Hinge sleeve for a steel crawler track. It joins the two links of a segment at one end; the next segment's pin turns inside it, and the sprocket drives on its outside.

Centre it between the links. Their inner faces are 40 mm apart, and each eye is 11 mm long. The left eye is bored 34.5 mm and the right one 32 mm. The neighbouring links pass 32 mm from the centre on each side. The pin is 22 mm in diameter. The sprocket is 28 mm wide, and its gaps suit a 34 mm sleeve.

It is pushed in from the left on a press and must not work loose. One strand pulls with up to 35 kN when a stone jams the track. Grease is put in once; there are no seals, and grit gets in. 14,800 a year.

Both surfaces wear, the bore against the pin and the outside against the sprocket, while the wall has to survive knocks. Case-hardened 16MnCr5, turned from tube, gives hard skins on a tough core.

The diameters rise from right to left: a seat of 32.08 mm, a middle of 34 mm and a seat of 34.58 mm. The small end and the middle pass the left eye freely, so both press fits begin only over the last stretch. The step at the right end stops on the right link and sets the position.

The sleeve is 62 mm long, flush with its links, which leaves 1 mm to the neighbours. The 22.3 mm bore gives the pin room for grease. At 35 kN the pin presses on it with 35,000 / (22 × 60) = 27 MPa. The thinnest wall, at the right seat, is 4.9 mm.

The model, in CadQuery:

```python
"""Bushing."""

import cadquery as cq

LINK_GAP = 40
LINK_T = 11
BUSHING_D = 34
BUSHING_BORE = 22.3
CHAIN_PRESS = 0.08
LEFT_EYES = (34.5, 22.5)
RIGHT_EYES = (32, 20)
BUSHING_HALF = LINK_GAP / 2 + LINK_T  # flush with its links, which leaves their play to the next pair's forged faces
SHOULDER_R = 0.5

right, left = RIGHT_EYES[0] + CHAIN_PRESS, LEFT_EYES[0] + CHAIN_PRESS

# between its two seats: a shoulder on the right, a short cone on the left
bushing = (
    cq.Workplane("XZ")
    .polyline([
        (BUSHING_BORE / 2, BUSHING_HALF),
        (BUSHING_BORE / 2, -BUSHING_HALF),
        (right / 2, -BUSHING_HALF),
        (right / 2, -LINK_GAP / 2),
        (BUSHING_D / 2, -LINK_GAP / 2),
        (BUSHING_D / 2, LINK_GAP / 2),
        (left / 2, LINK_GAP / 2 + 1),
        (left / 2, BUSHING_HALF),
    ])
    .close()
    .revolve(360, (0, 0), (0, 1))
)
# the root of the shoulder is the upper edge of the right seat
bushing = bushing.edges(cq.selectors.RadiusNthSelector(1)).edges(">Z").fillet(SHOULDER_R)
bushing = bushing.faces("<Z or >Z").edges().chamfer(0.8)

result = bushing
```
